- Insulates a motor coil from the iron of its slot.
- Slot, measured from the motor axis along the neighbouring teeth, which stand 30° apart: tips' undersides at 17.4, floor at 27.5, square to each tooth. Tooth sides lie 2.2 from the tooth's centreline. The mouth is 2 mm wide, the corners R0.3.
- The core is 50 mm long.
- Twelve slots in a motor, 120,000 liners a year.
- Copper to iron: 325 V DC link, at least 2 mm of creepage at the core's ends.
- Wire is wound in by a needle after the liner is in; a wedge later closes the mouth from inside.
- The winding runs at up to 125 °C and trips at 140 °C; resin fills what is left.
- Every tenth of thickness costs copper.

Copper needs the room, so the wall must be thin: 0.25 mm PPSU film. It softens far above 140 °C and keeps a fold made hot. A steel-rule die cuts flat blanks, and a heated form folds them, so no mould has to fill such a thin wall.

The liner follows the slot all round: up both teeth and along the two flats of the floor, with a shallow bend between them. At the mouth its feet turn in under the tooth tips and stop 3.6 mm from each tooth's centreline. That is right at the mouth's edge, so they cover the tips without standing in the needle's way.

It is 54.5 mm long and stands out 2.25 mm at each end of the core. With the film's own thickness that makes 2.5 mm of creepage. The bends have an inner radius of 0.3 mm, which makes 0.55 outside, so they clear the slot's corners.

The model, in build123d:

```python
"""Slot liner."""

from math import cos, radians
from build123d import *

SLOTS, SHEETS, SHEET_T = 12, 100, 0.5
STACK_L = SHEETS * SHEET_T
TOOTH_W = 4.4
TOOTH_TIP = 17.4
TOOTH_ROOT = 27.5
HALF_PITCH = 180 / SLOTS
LINER_T, LINER_R, LINER_FOOT, LINER_CUFF = 0.25, 0.3, 3.6, 2.25  # folded film
LINER_L = STACK_L + 2 * LINER_CUFF


def liner_corners():
    """The middle of the liner's wall at its edges and corners: under a tooth's tip, up its side and along the yoke. The slot lies along x."""
    foot, side, floor = TOOTH_TIP + LINER_T / 2, (TOOTH_W + LINER_T) / 2, TOOTH_ROOT - LINER_T / 2
    half = [Vector(at).rotate(Axis.Z, -HALF_PITCH) for at in ((foot, LINER_FOOT), (foot, side), (floor, side))]
    return [*((p.X, p.Y) for p in half), (floor / cos(radians(HALF_PITCH)), 0), *((p.X, -p.Y) for p in half[::-1])]


with BuildPart() as liner:
    with BuildLine() as wall:
        FilletPolyline(*liner_corners(), radius=LINER_R + LINER_T / 2)
    with BuildSketch(Plane(wall.wire() @ 0, x_dir=(0, 0, 1), z_dir=wall.wire() % 0)):
        Rectangle(LINER_L, LINER_T, align=(Align.MIN, Align.CENTER))
    sweep(path=wall.wire())

result = liner.part
```
